A small toy robot drives on two wheels under each foot. Each wheel is hard plastic and needs a gripping ring on it.

- Wheel: a seat Ø14 from 0.9 to 3.6 mm from its inner face, with a Ø15.6 flange on the inner side. The outer side is open.
- The axle runs 9 mm above the floor.
- The opening in the shoe's sole ends 4.1 mm from the wheel's inner face.
- A foot's two wheels carry 1.2 N together in normal play, and 25 N when a child leans on the robot.
- It should grip table tops and hard floors, yet slip before the foot's drive reaches its rated 12 mN·m, so that a blocked robot doesn't stall its motor.
- It is pushed on by hand at assembly and must stay on without glue.
- 400,000 a year.

Grip has an upper limit here as well as a lower one. To slip below 12 mN·m with 1.2 N on a 9 mm radius, friction must stay under 12/(1.2 × 9) = 1.1. A moulded TPE at about 0.8 slips near 8.6 mN·m and still pulls well.

The outside is Ø18, to suit the axle's height. The ring is 2.7 mm wide and fills the seat from the flange to the wheel's outer face, 0.5 mm inside the opening's edge. Its bore is Ø13.64, so it is stretched by 2.6 % over the Ø14 seat. That holds it without glue and still lets a hand push it on from the open side.

Both edges of the tread are bevelled, by 0.4 and 0.6 mm, which leaves a flat 1.7 mm wide. The pin gate is on the side at 8.2 mm radius. Its stub lies outside the Ø15.6 flange, so the tyre seats squarely and the tread stays clean.

The part in build123d (millimetres):

```python
"""Tyre."""

from build123d import *

WHEEL_D = 18
HUB_D = 14
WHEEL_X = (9.2, 12.8)


def outline(*points, r=0.0, both=False, smooth=False):
    """A face through points, with corners of radius r; both: the points are its right half; smooth: on a spline."""
    with BuildSketch(mode=Mode.PRIVATE) as shape:
        with BuildLine():
            if smooth and both:
                mirror(Spline(*points, tangents=((1, 0), (-1, 0)), tangent_scalars=(1, 1)), Plane.YZ)
            elif smooth:
                Spline(*points, periodic=True)
            else:
                Polyline(*points, *((-u, v) for u, v in reversed(points) if both and u), close=True)
        make_face()
        if r:
            fillet(shape.vertices(), r)
    return shape.sketch.face()


def turned(axis, *points, r=0.0):
    """A solid of revolution about X or Z through the points (along, radius)."""
    plane = Plane.XY.rotated((-50, 0, 0)) if axis == Axis.X else Plane((0, 0, 0), x_dir=(0, 0, 1), z_dir=(0.6, -0.8, 0))
    return Solid.revolve(outline(*points, r=r).moved(plane.location), 360, axis)


wide, r = WHEEL_X[1] - WHEEL_X[0], WHEEL_D / 2
with BuildPart() as tyre:
    add(turned(Axis.Z, (0.9, HUB_D / 2 - 0.18), (0.9, r - 0.4), (1.3, r), (wide - 0.6, r), (wide, r - 0.6), (wide, HUB_D / 2 - 0.18)))

result = tyre.part
```
